A tissue processor's left door is lowered onto a pin at its foot, and this part then captures its top by holding a 6 x 40 mm dowel in the door's upper bush, which has a 6.2 mm bore and is 20 mm long. The pivot axis is 11 mm in front of the cabinet's 2 mm fascia, which has two 4.5 mm holes 22 and 42 mm inboard of the axis and 10.5 mm above the bush's top, reached from behind; a cover panel fitted later leaves 20.5 mm in front of the fascia and 6.5 mm outboard of the axis, and hides everything above the bush. The door weighs 42 N, centred 212 mm from the axis, on bushes 765 mm apart, and 400 machines are built a year. It is moved by a hand 352 mm from the axis and must open to 110°, but nothing stops it before 117°, where its corner meets the cabinet's front with a lever of only 5.9 mm about the axis.

The upper pivot has to be a separate piece, because with a fixed pin at both ends the door could not be lowered into place. The door's weight loads it little: 42 x 212 / 765 = 12 N sideways. A push on the fully open door is far worse, and is dealt with at the end. Otherwise, what matters is that the dowel stands square and in the right place.

A 58 mm length of 20 mm square aluminium bar gives that with one saw cut at each end and three holes drilled in a jig. Its 20 mm depth fits under the cover panel with 0.5 mm to spare, and the same gap remains at its outer end.

The dowel is pressed into a hole reamed 0.03 mm under size through the full 20 mm. Half of it is held and the other half fills the door's bush. Two M4 threads, drilled 10 mm deep, take screws from behind the fascia; being 20 mm apart, they also stop the block from turning. Bare aluminium is enough, since the panel hides it.

Alone, the mounting does not withstand a push on the fully open door. The door's corner then levers against the cabinet, and 50 N at the hand pulls on the two pivots with 50 x 352 / 5.9 = 3.0 kN. Even half of that, acting 20.5 mm below the screws, bends the 2 mm fascia above and below the 58 mm block at about 1500 x 20.5 / 2 / (58 x 2 x 2 / 6) = 400 MPa, and mild steel sheet yields below 280 MPa. The designers of the door and the fascia are therefore asked for a webbing check strap, screwed to both at 170 mm from the axis and cut to come taut at 111°, where its lever about the axis is at least 80 mm. It sits 30 mm below the top of the bush, near the height of the hand, because the sheet door could twist past a strap at its foot. The pull is then at most 50 x 352 / 80 = 220 N, and the fascia sees less than 60 MPa even if the upper pivot takes it all. The strap needs nothing of the block, which the model below shows alone.

The part in build123d (millimetres):

```python
"""Pivot block. x and y are the cabinet's: the fascia's front is at x = FRONT, the doors face -x and the left side is +y.
z = 0 is the block's underside, 0.5 mm above the top of the door's bush."""

from build123d import *

CUT = Mode.SUBTRACT
AFT = (1, 0, 0)
LEFT = (0, 1, 0)
UP = (0, 0, 1)


def grid(us, vs):
    return [(u, v) for u in us for v in vs]


def rect(u0, u1, v0, v1, r=0):
    return [(*p, r) if r else p for p in ((u0, v0), (u1, v0), (u1, v1), (u0, v1))]


TIGHT = 0.03  # the seats of pressed pins are reamed so much under size
FRONT = -275
SIDE = 350
PIVOT_X = -286
PIVOT_Y = 342
PIVOT_D = 6
BLOCK_YS = (300, 320)


def outline(points):
    """A closed sketch. (u, v, r) rounds that corner; (u, v, um, vm) is reached by an arc through (um, vm)."""
    with BuildSketch() as sketch:
        with BuildLine():
            for p, q in zip(points[-1:] + points, points):
                ThreePointArc(p[:2], q[2:], q[:2]) if len(q) == 4 else Line(p[:2], q[:2])
        make_face()
        for u, v, r in (p for p in points if len(p) == 3):
            fillet(sketch.vertices().sort_by_distance((u, v, 0))[0], r)
    return sketch.sketch


def prism(axis, a, b, sketch, mode=Mode.ADD, on=Location(), taper=0):
    """Extrudes a sketch or outline from a to b. Its (u, v) are (y, z) along X, (x, z) along Y and (x, y) along Z."""
    plane, way = {"X": (Plane.YZ, AFT), "Y": (Plane.XZ, LEFT), "Z": (Plane.XY, UP)}[axis]
    start, end = on * Pos(Vector(way) * a), on * Pos(Vector(way) * b)
    sketch = outline(sketch) if isinstance(sketch, list) else sketch
    extrude(start * plane.location * sketch, abs(b - a), dir=(end.position - start.position).normalized(), taper=taper, mode=mode)


def block(x0, x1, y0, y1, z0, z1, mode=Mode.ADD):
    prism("Z", z0, z1, rect(x0, x1, y0, y1), mode)


def rounds(axis, a, b, d, centres=((0, 0),), mode=Mode.ADD, on=Location()):
    with BuildSketch() as sketch:
        with Locations(*centres):
            Circle(d / 2)
    prism(axis, a, b, sketch.sketch, mode, on)


def holes(axis, a, b, d, centres=((0, 0),), on=Location()):
    rounds(axis, a, b, d, centres, CUT, on)


with BuildPart() as part:
    block(FRONT - 20, FRONT, 290, SIDE - 2, 0, 20)
    holes("X", FRONT - 10, FRONT, 4, grid(BLOCK_YS, [10]))
    holes("Z", 0, 20, PIVOT_D - TIGHT, [(PIVOT_X, PIVOT_Y)])

result = part.part
```
